A linear stage's carriage is driven through this nut. It drops into an upright round seat, 19.05 mm in diameter and open at both ends, that a nickel-plated 3/8-40 screw crosses at right angles. Taking the screw's axis as datum, the payload face is 8.4 above it and must stay clear; the base is 9.4 below. A set screw pushes on the nut's left side, 2.8 above the axis, and users turn it to take out thread play as the nut wears. The screw turns at up to 945 rpm in short moves, without oil. Thrust is 105 N running, 350 N at a stall and 535 N in a knock. We build 400 stages a year.

Running dry on nickel asks for a slippery plastic, so I use PTFE-filled acetal. A round seat makes it a turned plug, 19.02 mm across, which is then cross-drilled, tapped and slit on the mill. At 400 a year that beats a mould, and the tapped thread follows the screw closely.

The plug reaches 8.4 above the axis, flush with the payload face, and 6.9 below it, 2.5 clear of the base. The thread runs right across the plug, 26 to 30 turns less what the slits cut away.

To take out play, two slits 1 mm wide run the full height, 1.5 mm either side of the middle. They enter from opposite ends and stop halfway, so the plug stays in one piece but gives when the set screw presses its side. The slit ends are the weak place; I expect them to yield at about 700 N, to be tested. A 0.3 chamfer leads the plug into its seat.

CAD program (build123d, mm):

```python
"""Drive nut. An upright plug that the screw crosses at z = 0; the set screw closes its slits."""

from collections import namedtuple
from build123d import *

Thread = namedtuple("Thread", "d pitch drill clear head key", defaults=(None,) * 4)
LEAD = Thread(9.525, 0.635, 8.9)  # 3/8-40 UNS
LEAD_IN = 0.3  # chamfer on seats, shaft ends and edges
AXIS_Z = 22.6
CARRIAGE_TOP_Z = 31
KEEL_Z = 15.7
NUT_D = 19.02
NUT_H = CARRIAGE_TOP_Z - KEEL_Z
SLIT_X, SLIT_W = 1.5, 1
UP = (Align.CENTER, Align.CENTER, Align.MIN)


def front(y, *spots):
    """Places (x, z) on a face at y that looks toward -y."""
    return Locations(*[Plane((x, y, z), x_dir=(1, 0, 0), z_dir=(0, -1, 0)) for x, z in spots])


with BuildPart() as nut:
    with Locations((0, 0, KEEL_Z - AXIS_Z)):
        Cylinder(NUT_D / 2, NUT_H, align=UP)
    chamfer(nut.edges().group_by(Axis.Z)[0], LEAD_IN)
    with front(-NUT_D / 2, (0, 0)):
        Hole(LEAD.d / 2, NUT_D)
    with BuildSketch(Plane.XY.offset(KEEL_Z - AXIS_Z)):
        with Locations((SLIT_X, NUT_D / 2), (-SLIT_X, -NUT_D / 2)):
            Rectangle(SLIT_W, NUT_D)
    extrude(amount=NUT_H, mode=Mode.SUBTRACT)

result = nut.part
```
